Two of these hold a glass-filled plastic contact carrier on a relay's steel armature for life; nobody will ever undo them.

From the top of the carrier down, the stack is 3.05 mm of plastic, 0.2 mm of film and location boss, and 1.2 mm of steel: 4.45 mm in all, with a 1.8 mm hole through it. A live leaf is buried in the plastic, its edge 1.9 mm from the hole's axis, so the plastic must not crack or be forced outwards.

Below the armature, a copper ring begins 1.26 mm from the axis, 0.35 mm down, and a coil flange lies 2.4 mm down. The armature has 0.15 mm of play sideways and lengthwise. Above there is 3 mm of free radius.

Three contacts push up with 1 N in all, 15 mm from the carrier's rear edge; the fasteners sit 2.25 mm from that edge. One million a year.

The load is small: 1 x 15 / 2.25 = 6.7 N, or 3.3 N each. At the hollow end, 1.6 mm outside and 1.1 mm inside, that is 3.3 / 1.06 = 3.1 MPa. The way it is closed matters more than its strength.

A solid rivet would need a heavy blow, which swells the shank against the plastic. This one is semi-tubular: a 1.1 mm bore, 0.6 mm deep once set, leaves a thin wall that rolls over at low force. The shank also has 0.2 mm of play in its hole.

The head is 2.8 mm across and 0.6 mm high, to spread the clamping force over the plastic. The rolled end bears on the steel. It is 2.4 mm across, so its 1.2 mm radius only just clears the copper ring, and play can close that gap. It is therefore kept to 0.3 mm high, which still passes 0.05 mm above the ring.

Soft C10C steel is headed from wire, which suits the million a year.

The model, in CadQuery:

```python
"""Carrier rivet. Semi-tubular: its end rolls over at a force that doesn't swell the shank in the carrier."""

import cadquery as cq

CARRIER_TOP = 4.45
RIVET_D = 1.6
RIVET_HEAD = 2.8
RIVET_HEAD_H = 0.6
RIVET_BORE = 1.1
RIVET_ROLL = 0.3


def rivet(shank, grip, head, head_h, upset, upset_h):
    """As set: the head stands on z = 0, the upset end lies under the grip."""
    return (
        cq.Workplane("XZ")
        .polyline([(0, -grip - upset_h), (upset / 2, -grip - upset_h), (upset / 2, -grip), (shank / 2, -grip),
                   (shank / 2, 0), (head / 2, 0), (head / 2, head_h), (0, head_h)])
        .close()
        .revolve(360, (0, 0), (0, 1))
    )


part = rivet(RIVET_D, CARRIER_TOP, RIVET_HEAD, RIVET_HEAD_H, 1.5 * RIVET_D, RIVET_ROLL)
part = part.faces("<Z or >Z").edges("%CIRCLE").fillet(0.2)

# hollow end
bore = (
    cq.Workplane("XY", origin=(0, 0, -CARRIER_TOP))
    .circle(RIVET_BORE / 2)
    .extrude(RIVET_ROLL, both=True)
)

result = part.cut(bore)
```
